The tail bearing of a linear module sits in a 26 mm bore that runs right through the end plate, and something has to close that bore against dust and fingertips. Measured from the middle of the plate's lower edge, the bore's axis is at (0, 40), M3 threads wait at (-19, 42) and (19, 30), and three screw heads 7.6 mm wide stand on a line at height 4.5. The plate is 94 mm wide up to height 36 and narrows in two straight tapers, to 84 mm at 52 and 50 mm at 64; the turning shaft ends 7 mm inside its face. No load acts on the cover, which comes off to inspect the bearing. Needed: 180 a year.

Nothing loads this piece, and the shaft stays 7 mm behind it, so a flat sheet is enough. I laser-cut it from 0.91 mm 5052-H32 and anodise it.

It measures 58 x 40 mm with 2 mm corners and is centred at height 36. That puts its edges at heights 16 and 56: 3 mm above the bore's top edge, and well clear of the end plate's screw heads, which reach 8.3 mm. At its top edge the plate behind is still about 73 mm wide, so no corner overhangs.

Two 3.4 mm holes match the threads, 19 mm either side of the middle and 6 mm above and below it. With two short M3 screws the cover comes off while the end plate stays in place, so the bearing's fit isn't disturbed.

The model, in CadQuery:

```python
"""End cover. The origin is the middle of its back, 36 above the end plate's lower edge; y points up and z outward."""

import cadquery as cq

THIN = 0.91
CLEAR = {3: 3.4, 4: 4.5, 5: 5.5, 6: 6.6, 8: 9, 16: 17.5}
END_COVER = (58, 40)
END_COVER_SCREWS = [(-19, 6, 0), (19, -6, 0)]

size = END_COVER
t = THIN
r = 2
screws = END_COVER_SCREWS
d = CLEAR[3]

plate = cq.Workplane("XY").rect(*size).extrude(t).edges("|Z").fillet(r)
holes = cq.Workplane("XY").pushPoints([p[:2] for p in screws]).circle(d / 2).extrude(t)

result = plate.cut(holes)
```
